We need 500 a year of the moving jaw for a finger-tightened dovetail clamp used outdoors. Take the bar's top as z = 0, with the clamp above it (negative z), and the bar's near edge as y = 0, outward positive. The bar's flank runs inward at 45 degrees below its top.

The fixed block is 50 mm wide and 11.5 mm thick and ends at y = -1.5 when clamped. At z = -6 the jaw meets:

- an M5 stud at x = 0, whose nut and 10 mm washer push the jaw inward with 400 N;
- two hardened 5 mm pins at x = ±9, which the jaw carries and which slide in the block;
- two 4.8 mm coil springs at x = ±17, which push the jaw open and need 2 mm of seat.

A bracket lies flat on the block's side at x = 25, with a rib 6.3 wide and 2.5 high at z = -6. The jaw must slide past it freely. The nut leaves up to 10 mm for the jaw's thickness.

The jaw's job is to turn 400 N of stud pull into a wedge on the bar's flank without tilting. I mill it from 6061 and anodise it.

A lip 4.5 mm high, undercut 2.5 mm at 45 degrees, hooks under the flank. The body is 7 mm thick. The lip's load bends it at the level of the holes with 400 × (7.25 + 4.75) = 4,800 N mm. Even with the spring pockets counted as through holes, that gives about 31 MPa.

The pins are pressed into holes 0.02 mm under size through the full 7 mm, so they stay square. The stud passes a 5.3 mm hole and does not guide. The spring pockets are 5.2 mm wide and 2 mm deep.

At 49.4 mm the jaw is 0.3 mm narrower than the block on each side, and grooves 6.5 mm wide let the bracket's rib pass.

The model, in CadQuery:

```python
"""Jaw. The bar's near edge lies at y = 19 here, its top at z = 0; +z points to the lip, which is down in use."""

import cadquery as cq

LEAD = 0.3  # lead-in on the pins' holes
PIN_TIGHT = 0.02  # holes for pressed pins are reamed this much under
CLAMP_W, CLAMP_T, CLAMP_CHAMFER = 50, 11.5, 3
JAW_H, UNDERCUT, LIP_R = 4.5, 2.5, 1.5
JAW_FACE = 19
JAW_BACK = 26
JAW_W = CLAMP_W - 0.6  # runs clear of the bracket
CLAMP_AXIS = -6  # level of grooves, stud, pins and springs
GROOVE_W, GROOVE_DEPTH = 6.5, 2.7
GUIDE_X = 9
GUIDE_D = 5
COIL_X = 17
COIL_POCKET_D = 5.2
COIL_IN_JAW = 2
STUD_HOLE = 5.3

x, c, lip = JAW_W / 2, CLAMP_CHAMFER, JAW_FACE - UNDERCUT
face = cq.Workplane("XZ", origin=(0, JAW_FACE, CLAMP_AXIS))

undercut = (
    cq.Workplane("YZ")
    .polyline([(lip, -CLAMP_T), (JAW_FACE, -CLAMP_T), (JAW_FACE, 0), (lip, UNDERCUT)])
    .close()
    .extrude(CLAMP_W, both=True)
)
grooves = (
    cq.Workplane("XY", origin=(0, JAW_FACE, CLAMP_AXIS))
    .pushPoints([(-CLAMP_W / 2, 0), (CLAMP_W / 2, 0)])
    .box(2 * GROOVE_DEPTH, CLAMP_W, GROOVE_W)
)

jaw = (
    cq.Workplane("XY", origin=(0, 0, -CLAMP_T))
    .polyline([(-x, lip), (x, lip), (x, JAW_BACK - c), (x - c, JAW_BACK), (c - x, JAW_BACK), (-x, JAW_BACK - c)])
    .close()
    .extrude(CLAMP_T + JAW_H)
    .edges("|Z")
    .edges("<Y")
    .fillet(LIP_R)
    .cut(undercut)
    .cut(grooves)
)
jaw = (
    jaw.copyWorkplane(face)
    .pushPoints([(0, 0)])
    .hole(STUD_HOLE)
    .pushPoints([(-GUIDE_X, 0), (GUIDE_X, 0)])
    .cskHole(GUIDE_D - PIN_TIGHT, GUIDE_D + 2 * LEAD, 90)
    .pushPoints([(-COIL_X, 0), (COIL_X, 0)])
    .hole(COIL_POCKET_D, COIL_IN_JAW)
)

result = jaw
```
